Carriage of an enclosed linear axis, 1500 yearly. Origin under its middle, on the base; x along travel.

- Load face z 126.5: M6 at (±46.25, ±53.5), 6 H7 pins at (0, ±53.5). Thrust ±3520 N for 5000 km; 5608 N down or 4300 N sideways.
- Guide blocks, 34 wide, tops z 54, at (±25, ±30): M4 at ±13 across; grease holes (±8, ±30), in end caps 0.2 lower.
- Ball nut, body 40, z 76.5, flange on x 48: six M6, 51 circle, 0, ±45, ±135, 180 degrees; grease hole on top, x 4.
- Frame opening 75 wide, top z 106.5; inside 100 wide at the blocks.
- Steel band, 89 wide, arches over at z 121.4, falling to 119.5 at x ±20. Its ramps: M3 at (±27, ±30), z 111.
- Caps at x ±76, tongues 21.8 × 5 × 3 in the sides, z 118.5. Lid edges 97.3 × 1.3, z 123.
- Sides, z 114: grease at x −8, 4; M3 at −19, 15.
- Stops: x ±48, z 43.5.

The load sits outside the band and the nut inside the frame, so the section is a body with two arms that reach round the band's edges. It is nearly the same along its length, which makes an extrusion the cheapest start. I use 6061-T6 for its strength, saw it and mill it to 152.

Only the lands, 11.5 wide on top, keep the full length; the body is cut to 96. A waist of 69 leaves 3 to the frame on each side. The arms' roots bend at every stroke, so they get a 4 mm radius, and the windows for the band lie below it and cut no notch there. Their fatigue life needs a test.

The bridge under the band ends at z 118.5, 1 clear at its edges. Wells of 8 let the blocks' screws in from above before the nut goes in. One port a side leads through a drilled gallery and O-ring seats to the blocks, the other to the nut. A keel 16 wide meets the stops.

CAD program (build123d, mm):

```python
"""Slide. Origin under the slide's middle, on the base of the profile."""

import math
from build123d import *

SLIDE_L = 162
SLIDE_TOP = 126.5
AXIS_Z = 76.5  # centre of the screw
HALF_W = 60
TRACK_Y, RAIL_Z = 30, 30
BLOCK_X = 25
BLOCK_W = 34
BLOCK_H = 24
BLOCK_SCREW_Y = 13
BLOCK_CAP_STEP = 0.2
BLOCKS = [(e * BLOCK_X, s * TRACK_Y) for s in (1, -1) for e in (1, -1)]
BLOCK_SCREWS = [(x, y + s * BLOCK_SCREW_Y) for x, y in BLOCKS for s in (1, -1)]
CAP_T = 5
LAND_L, LAND_Y, LAND_TOP_Y, LAND_BOTTOM = SLIDE_L - 2 * CAP_T, 47.5, 59, 107.3
SIDE_LOW, SIDE_HIGH = 110, 121.5
MOUNT_X, MOUNT_Y, PIN_D, PIN_HOLE = 46.25, 53.5, 6, 8.5  # four M6 and two 6 H7 for the load
SIDE_HOLE_Z, FLAG_XS, GUIDE_PORT_X, NUT_PORT_X = 114, (-19, 15), -8, 4
TONGUE_Z = 118.5
TONGUE_H = 5
POCKET_L = 23.6
TONGUE_T = 3
POCKET_W, POCKET_DEPTH, CATCH_DEPTH = TONGUE_H + 0.2, TONGUE_T + 0.1, TONGUE_T + 1.1
CATCH_X = POCKET_W / 2 - POCKET_L  # middle of the barb's hollow, from the cap's back
BODY_L, WAIST_Y, FOOT_Y, FOOT_T, KEEL_Y, KEEL_Z = 96, 34.5, 48.5, 8, 8, 36  # carriage inside the profile
NECK_R = 4  # root of the webs that carry the lands, which bend at every stroke
SEAT_Z, BELLY_Y, BELLY_Z = RAIL_Z + BLOCK_H, TRACK_Y - BLOCK_W / 2, 50.5  # the blocks lie against the belly's flanks
ACCESS_D, BLOCK_GRIP = 8, 3.5  # the blocks' screws go in from above, before the nut
HOLLOW_Y, HOLLOW_Z, HOLLOW_W, HOLLOW_H = 15, 102.5, 20, 6
FLANK_XS, FLANK_Z, FLANK_L, FLANK_H, FLANK_Y, FLANK_R = (-28, 12), 83, 30, 28, 24, 6.5  # pockets that lighten the carriage
BRIDGE_X, BRIDGE_Z, TERRACE_Z, TERRACE_R, WINDOW_X, WINDOW_R = 20, 118.5, 111, 5.5, 38, 10.5  # bridge under the strip
WINDOW_Z = HOLLOW_Z  # the windows' floors lie below the webs' roots, so that their corners leave no notch there
PASSAGE_D, GALLERY_Z = 5, SEAT_Z + 7
ORING_BORE, ORING_CORD, ORING_GLAND = 5.5, 1.5, 1.2
ORING_D, ORING_SINK = ORING_BORE + 2 * ORING_CORD, ORING_GLAND - BLOCK_CAP_STEP
OUTLETS = [(e * GUIDE_PORT_X, s * TRACK_Y) for s in (1, -1) for e in (1, -1)]
PORTS = [(GUIDE_PORT_X, HALF_W - TRACK_Y + 3), (NUT_PORT_X, HALF_W - 1.5)]  # each port with its depth
NUT_PASSAGE_D = 6  # drilled up through the keel; the nut's body closes its lower half
LID_Z = 123
LID_TONGUE = 1.5
LID_TONGUE_T = 1.3
LID_PLAY = 0.15
DEFLECTOR_SCREW_X = 27
DEFLECTOR_SCREW_Y = 30
NUT_D = 40
NUT_PCD = 51
CLEARANCE = {3: 3.4, 4: 4.5, 5: 5.5, 6: 6.6}
TAP_DRILL = {3: 2.5, 4: 3.3, 5: 4.2, 6: 5, 8: 6.8}
POINT = 140  # drill point, degrees
ON_BASE = (Align.CENTER, Align.CENTER, Align.MIN)
SIDES = (1, -1)


def circle_of(pcd, angles, z=0):
    return [(pcd / 2 * math.cos(math.radians(a)), z + pcd / 2 * math.sin(math.radians(a))) for a in angles]


NUT_SCREWS = circle_of(NUT_PCD, (0, 45, 135, 180, 225, 315))
FLANGE_TAP = (6, 13, 16)
FLAG_TAP = (3, 6, 8)
DEFLECTOR_TAP = (3, 8, 10)
PLUG_THREAD = 8


def both_sides(half):
    """A closed outline from its right half."""
    return half + [(-p[0], *p[1:]) for p in reversed(half)]


def outline(corners, radius=0):
    """A face through corners (u, v) or (u, v, radius)."""
    if sum(a[0] * b[1] - b[0] * a[1] for a, b in zip(corners, corners[1:] + corners[:1])) < 0:
        corners = corners[::-1]
    with BuildSketch(mode=Mode.PRIVATE) as sketch:
        with BuildLine():
            Polyline(*[c[:2] for c in corners], close=True)
        make_face()
        for c in corners:
            if r := c[2] if len(c) > 2 else radius:
                fillet(sketch.vertices().sort_by_distance((c[0], c[1], 0))[0], r)
    return sketch.sketch


def drilled(d, depth, thread=0, length=0, sink=0):
    """A hole along +z with the drill's point, its thread at the major diameter and a countersink."""
    top = (thread or d) / 2
    mouth = [(sink / 2, 0), (top, sink / 2 - top)] if sink else [(top, 0)]
    step = [(top, length), (d / 2, length)] if thread else []
    tip = depth + d / 2 / math.tan(math.radians(POINT / 2))
    with BuildPart(mode=Mode.PRIVATE) as hole:
        with BuildSketch(Plane.XZ):
            add(outline([(0, 0), *mouth, *step, (d / 2, depth), (0, tip)]))
        revolve(axis=Axis.Z)
    return hole.part


def tapped(thread, length, depth):
    return drilled(TAP_DRILL[thread], depth, thread, length, thread + 0.4)


def toward(point, way):
    """A place whose z points along way."""
    return Plane(origin=point, z_dir=way).location


def slide_section(stock=0, bore=NUT_D):
    """The slide's extrusion, with stock on the lands and the seats of the blocks."""
    groove_y, groove_low, groove_high = LAND_Y + LID_TONGUE, LID_Z - LID_PLAY, LID_Z + LID_TONGUE_T + LID_PLAY
    lean = (HALF_W - LAND_TOP_Y) / (SLIDE_TOP - SIDE_HIGH)
    foot, gusset = SEAT_Z + FOOT_T, 4
    half = [(KEEL_Y, KEEL_Z, 3), (KEEL_Y, BELLY_Z, 2), (BELLY_Y + stock, BELLY_Z, 0.6), (BELLY_Y + stock, SEAT_Z - stock), (FOOT_Y, SEAT_Z - stock), (FOOT_Y, foot, 0.6),
            (WAIST_Y + gusset, foot), (WAIST_Y, foot + gusset, 2), (WAIST_Y, LAND_BOTTOM, NECK_R),
            (HALF_W - SIDE_LOW + LAND_BOTTOM, LAND_BOTTOM), (HALF_W, SIDE_LOW), (HALF_W, SIDE_HIGH), (LAND_TOP_Y - stock * lean, SLIDE_TOP + stock), (LAND_Y, SLIDE_TOP + stock),
            (LAND_Y, groove_high), (groove_y, groove_high), (groove_y, groove_low), (LAND_Y, groove_low), (LAND_Y, BRIDGE_Z)]
    with BuildSketch(mode=Mode.PRIVATE) as section:
        add(outline(both_sides(half)))
        with Locations((0, AXIS_Z)):
            Circle(bore / 2, mode=Mode.SUBTRACT)
        with Locations(*[(s * HOLLOW_Y, HOLLOW_Z) for s in SIDES]):
            RectangleRounded(HOLLOW_W, HOLLOW_H, 2, mode=Mode.SUBTRACT)
    return section.sketch


catch_x = LAND_L / 2 + CATCH_X
with BuildPart() as slide:
    extrude(Plane.YZ * slide_section(), LAND_L / 2, both=True)
    # Only the lands keep the full length; the strip comes up between them
    for e in SIDES:
        with BuildSketch(Plane.XY.offset(LAND_BOTTOM)):
            with Locations((e * (BODY_L + LAND_L) / 2, 0)):
                Rectangle(LAND_L, 2 * HALF_W)
        extrude(amount=-LAND_BOTTOM, mode=Mode.SUBTRACT)
        for z, x, r in ((WINDOW_Z, WINDOW_X, WINDOW_R), (TERRACE_Z, BRIDGE_X, TERRACE_R)):
            with BuildSketch(Plane.XY.offset(z)):
                with Locations((e * (x + LAND_L / 2), 0)):
                    RectangleRounded(LAND_L, 2 * LAND_Y, r)
            extrude(amount=BRIDGE_Z - z, mode=Mode.SUBTRACT)
    # Mounting face
    with Locations(*[(e * MOUNT_X, s * MOUNT_Y, SLIDE_TOP) for e in SIDES for s in SIDES]):
        CounterSinkHole(3, 3.2, counter_sink_angle=90)
    with Locations(*[toward((0, s * MOUNT_Y, SLIDE_TOP), (0, 0, -1)) for s in SIDES]):
        add(drilled(PIN_D, PIN_HOLE, sink=PIN_D + 0.6), mode=Mode.SUBTRACT)
    with Locations(*[toward((e * DEFLECTOR_SCREW_X, s * DEFLECTOR_SCREW_Y, TERRACE_Z), (0, 0, -1)) for e in SIDES for s in SIDES]):
        add(tapped(*DEFLECTOR_TAP), mode=Mode.SUBTRACT)
    # Nut flange
    with Locations(*[toward((BODY_L / 2, y, AXIS_Z + z), (-1, 0, 0)) for y, z in NUT_SCREWS]):
        add(tapped(*FLANGE_TAP), mode=Mode.SUBTRACT)
    with Locations(toward((BODY_L / 2, 0, AXIS_Z), (-1, 0, 0))):
        Cone(NUT_D / 2 + 0.5, NUT_D / 2, 0.5, align=ON_BASE, mode=Mode.SUBTRACT)
    with Locations((NUT_PORT_X, 0, KEEL_Z)):
        add(drilled(NUT_PASSAGE_D, SIDE_HOLE_Z - KEEL_Z), mode=Mode.SUBTRACT)
    # Blocks: screw holes, and outlets for grease with seats for the O-rings
    with Locations(*[(x, y, SEAT_Z) for x, y in BLOCK_SCREWS]):
        Cylinder(CLEARANCE[4] / 2, BLOCK_GRIP, align=ON_BASE, mode=Mode.SUBTRACT)
        with Locations((0, 0, BLOCK_GRIP)):
            Cylinder(ACCESS_D / 2, BRIDGE_Z - SEAT_Z, align=ON_BASE, mode=Mode.SUBTRACT)
    for x, y in OUTLETS:
        with Locations((x, y, SEAT_Z)):
            add(drilled(PASSAGE_D, (SIDE_HOLE_Z if x == GUIDE_PORT_X else GALLERY_Z) - SEAT_Z - 1), mode=Mode.SUBTRACT)
            Cylinder(ORING_D / 2, ORING_SINK, align=ON_BASE, mode=Mode.SUBTRACT)
    for s in SIDES:
        with Locations(toward((BODY_L / 2, s * TRACK_Y, GALLERY_Z), (-1, 0, 0))):
            add(drilled(PASSAGE_D, BODY_L / 2 - GUIDE_PORT_X - 1, 6, PLUG_THREAD, 6.4), mode=Mode.SUBTRACT)
        with BuildSketch(Plane.XZ.offset(-s * FLANK_Y)):
            with Locations(*[(x, FLANK_Z) for x in FLANK_XS]):
                RectangleRounded(FLANK_L, FLANK_H, FLANK_R)
        extrude(amount=s * (FLANK_Y - WAIST_Y), mode=Mode.SUBTRACT)
        # Side: grease ports, threads for the switch flag, pockets for the caps' tongues
        for x, depth in PORTS:
            with Locations(toward((x, s * HALF_W, SIDE_HOLE_Z), (0, -s, 0))):
                add(drilled(PASSAGE_D, depth, 6, PLUG_THREAD, 6.4), mode=Mode.SUBTRACT)
        with Locations(*[toward((x, s * HALF_W, SIDE_HOLE_Z), (0, -s, 0)) for x in FLAG_XS]):
            add(tapped(*FLAG_TAP), mode=Mode.SUBTRACT)
        with BuildSketch(Plane.XZ.offset(-s * HALF_W)):
            with Locations(*[(e * LAND_L / 2, TONGUE_Z) for e in SIDES]):
                SlotCenterToCenter(LAND_L - 2 * catch_x, POCKET_W)
        extrude(amount=s * POCKET_DEPTH, mode=Mode.SUBTRACT)
        with Locations(*[toward((e * catch_x, s * HALF_W, TONGUE_Z), (0, -s, 0)) for e in SIDES]):
            Cylinder(POCKET_W / 2, CATCH_DEPTH, align=ON_BASE, mode=Mode.SUBTRACT)

result = slide.part
```
